The hand brake of a children's bike needs a body that holds its lever on the handlebar. Sizes are from the bar's axis and the middle of the clamp.

- Bar: 22 mm in diameter. The grip starts 8 mm outboard and is up to 32 mm in diameter.
- Lever blade: 5.7 mm thick, turning on a 5 mm pin that is 29 mm ahead of the bar and 13 mm outboard. At rest its heel must stop 9 mm inboard of the pin.
- Wire: runs parallel to the bar, 67 mm ahead of it, and leaves inboard through an M8 adjuster.
- Loads: 200 N in the wire, 120 N from the fingers.
- It must fit and come off with the bar's other parts in place, apart from the grip and the end plug.
- Outdoor use and frequent falls.
- 3,000 a year.

Bar clamp, pivot and adjuster lie at three different places, so one forging in 6061 joins them with little waste. It is bored, sawn, drilled and anodised.

The clamp band is 15 mm wide, which ends 0.5 mm short of the grip, and 29 mm across, so 3.5 mm of wall surrounds the bar. A 2 mm slit behind the bar is closed by an M5 screw, 19.5 mm from the bar's axis.

The blade runs in a 6 mm slot, with 0.3 mm to spare. The slot opens outboard, and its solid floor is the rest stop for the heel, so no separate stop is needed. The pin holes are reamed to 4.97 mm and grip the 5 mm pin. An arm reaches forward and inboard to the wire's line, where it has 15 mm of M8 thread for the adjuster. The body is 14 mm thick, which leaves 4 mm of cheek on each side of the blade.

The part in FreeCAD (millimetres):

```python
"""Lever bracket."""

import math

import FreeCAD as App
import Part
from FreeCAD import Vector

DRAFT = 3.5
BAR_D = 22
SLIT = 2
LEVER_ARM = 38
LEVER_PIVOT = (13, 29)
BRACKET_T = 14
BLADE_SLOT = 6
SLOT_FLOOR = 4
SLOT_CUTTER = 50
CABLE_Y, ADJUSTER_X, LEVER_BOLT_Y = LEVER_PIVOT[1] + LEVER_ARM, -26, -19.5

X, Y, Z = Vector(1, 0, 0), Vector(0, 1, 0), Vector(0, 0, 1)


def rounded(corners, z=0, inset=0):
    """A flat outline from corners (x, y, radius)."""
    points = [Vector(x, y, z) for x, y, r in corners]
    arcs = []
    for i, (x, y, r) in enumerate(corners):
        # inward normals of the sides before and after a corner, counterclockwise
        n1 = Z.cross(points[i] - points[i - 1]).normalize()
        n2 = Z.cross(points[(i + 1) % len(points)] - points[i]).normalize()
        side = 1 if n1.cross(n2).z > 0 else -1
        centre = points[i] + (n1 + n2) * (side * r / (1 + n1.dot(n2)))
        reach = side * r - inset
        middle = (n1 + n2).normalize()
        arcs.append((centre - n1 * reach, centre - middle * reach, centre - n2 * reach))
    edges = []
    for i, arc in enumerate(arcs):
        edges.append(Part.Arc(*arc).toShape())
        edges.append(Part.LineSegment(arc[2], arcs[(i + 1) % len(arcs)][0]).toShape())
    return Part.Wire(edges)


def bracket_forging():
    corners = [(-6.5, -26, 4), (6.5, -26, 4), (6.5, 19, 2), (20, 22, 5), (20, 35, 8), (10, 46, 6), (-8, 55, 6), (-11, CABLE_Y + 7, 3),
               (ADJUSTER_X, CABLE_Y + 7, 3), (ADJUSTER_X, CABLE_Y - 8, 5), (-6.5, 26, 15)]
    slope = math.tan(math.radians(DRAFT))
    height = BRACKET_T / 2
    half = Part.makeLoft([rounded(corners), rounded(corners, height, height * slope)], True, True)
    top = max(half.Faces, key=lambda face: face.CenterOfMass.z)
    half = half.makeFillet(1.5, top.Edges)
    body = half.fuse(half.mirror(Vector(0, 0, 0), Z))

    wide = 15 / 2
    narrow = wide - 17 * slope
    profile = Part.makePolygon([
        Vector(wide, -17, 0), Vector(narrow, -17, 17), Vector(-narrow, -17, 17),
        Vector(-wide, -17, 0), Vector(-narrow, -17, -17), Vector(narrow, -17, -17),
        Vector(wide, -17, 0),
    ])
    ring = Part.Face(profile).extrude(Y * 34)
    ring = ring.common(Part.makeCylinder(14.5, 20, Vector(-10, 0, 0), X))
    return body.fuse(ring).removeSplitter()


slit = Part.makeBox(20, 30, SLIT, Vector(-10, -30, -SLIT / 2))

slot_far = SLOT_FLOOR + SLOT_CUTTER
slot_y = LEVER_PIVOT[1]
slot_z = -BLADE_SLOT / 2
slot_end = Part.Arc(
    Vector(SLOT_FLOOR, slot_y, slot_z),
    Vector(SLOT_FLOOR + SLOT_CUTTER / 2, slot_y - SLOT_CUTTER / 2, slot_z),
    Vector(slot_far, slot_y, slot_z),
).toShape()
slot_sides = Part.makePolygon([
    Vector(slot_far, slot_y, slot_z),
    Vector(slot_far, slot_y + 50, slot_z),
    Vector(SLOT_FLOOR, slot_y + 50, slot_z),
    Vector(SLOT_FLOOR, slot_y, slot_z),
])
blade_slot = Part.Face(Part.Wire([slot_end] + slot_sides.Edges)).extrude(Z * BLADE_SLOT)

# threads at their major diameter
bar_hole = Part.makeCylinder(BAR_D / 2, 20, Vector(-10, 0, 0), X)
pivot_hole = Part.makeCylinder(4.97 / 2, 2 * BRACKET_T, Vector(*LEVER_PIVOT, -BRACKET_T))
bolt_clearance = Part.makeCylinder(5.5 / 2, BRACKET_T / 2, Vector(0, LEVER_BOLT_Y, 0))
bolt_thread = Part.makeCylinder(5 / 2, 10, Vector(0, LEVER_BOLT_Y, -10))
adjuster_thread = Part.makeCylinder(8 / 2, 22, Vector(ADJUSTER_X, CABLE_Y, 0), X)

result = (
    bracket_forging()
    .cut(slit)
    .cut(blade_slot)
    .cut(bar_hole)
    .cut(pivot_hole)
    .cut(bolt_clearance)
    .cut(bolt_thread)
    .cut(adjuster_thread)
    .removeSplitter()
)
Part.show(result)
```
